Please design one fastener for three places on a hi-hat stand's column, 60,000 a year. All distances are radii from the column axis.

In two places it secures a nylon ring to an aluminium neck and the steel tube inside it. The holes are 4.0 mm in the nylon (15.5 to 12), 3.9 in the aluminium (12 to 9.6) and 4.1 in the tube wall (9.5 to 8.5). In the third it secures a zinc clamp to the same size of tube: 3.9 from 15.5 to 9.6, then 4.1.

The outer seats are flat pads 8 mm wide. Inside the tube a 16 mm tube or a spring slides past, with as little as 0.5 mm to spare, so nothing may stick into the bore.

A leg can pull on the ring with 70 N. Adhesive and ledges carry the column's own load. It must not shake loose, and is never removed.

Nothing here needs undoing, so a driven pin does the job without a thread in a 1 mm tube wall. Its 4 mm knurled shank bites into the 3.9 mm holes in aluminium and zinc, and passes the 4.1 mm hole in the tube freely.

From the pads at 15.5 to the bore at 8.5 is 7 mm, which is the shank's length. The tip therefore ends flush and clears whatever slides inside. A small chamfer starts it in the hole.

The 7 mm head, 1.5 high, stops it at that depth, holds the nylon ring down on its pad and stays within the 8 mm width. Even one pin taking all 70 N sees only 70/12.6 = 5.6 MPa in shear.

Cold heading in C10C gives head and shank in one blow sequence; the knurl is rolled and the pin zinc plated.

CAD program (OpenSCAD, mm):

```openscad
// Collar pin. z = 0 is the pad under the head, 15.5 from the column axis; +z points away from the column.

$fn = 96;

// knurled pins pass the lower tube's wall and end flush with its bore
pin_d = 4;
pin_l = 7;
pin_head_d = 7;
pin_head_h = 1.5;

pin_chamfer = 0.2;
head_chamfer = 0.5;

r = pin_d / 2;
head_r = pin_head_d / 2;

module pin() {
    rotate_extrude()
        polygon([
            [0, -pin_l],
            [r - pin_chamfer, -pin_l],
            [r, -pin_l + pin_chamfer],
            [r, 0],
            [head_r, 0],
            [head_r, pin_head_h - head_chamfer],
            [head_r - head_chamfer, pin_head_h],
            [0, pin_head_h],
        ]);
}

pin();
```
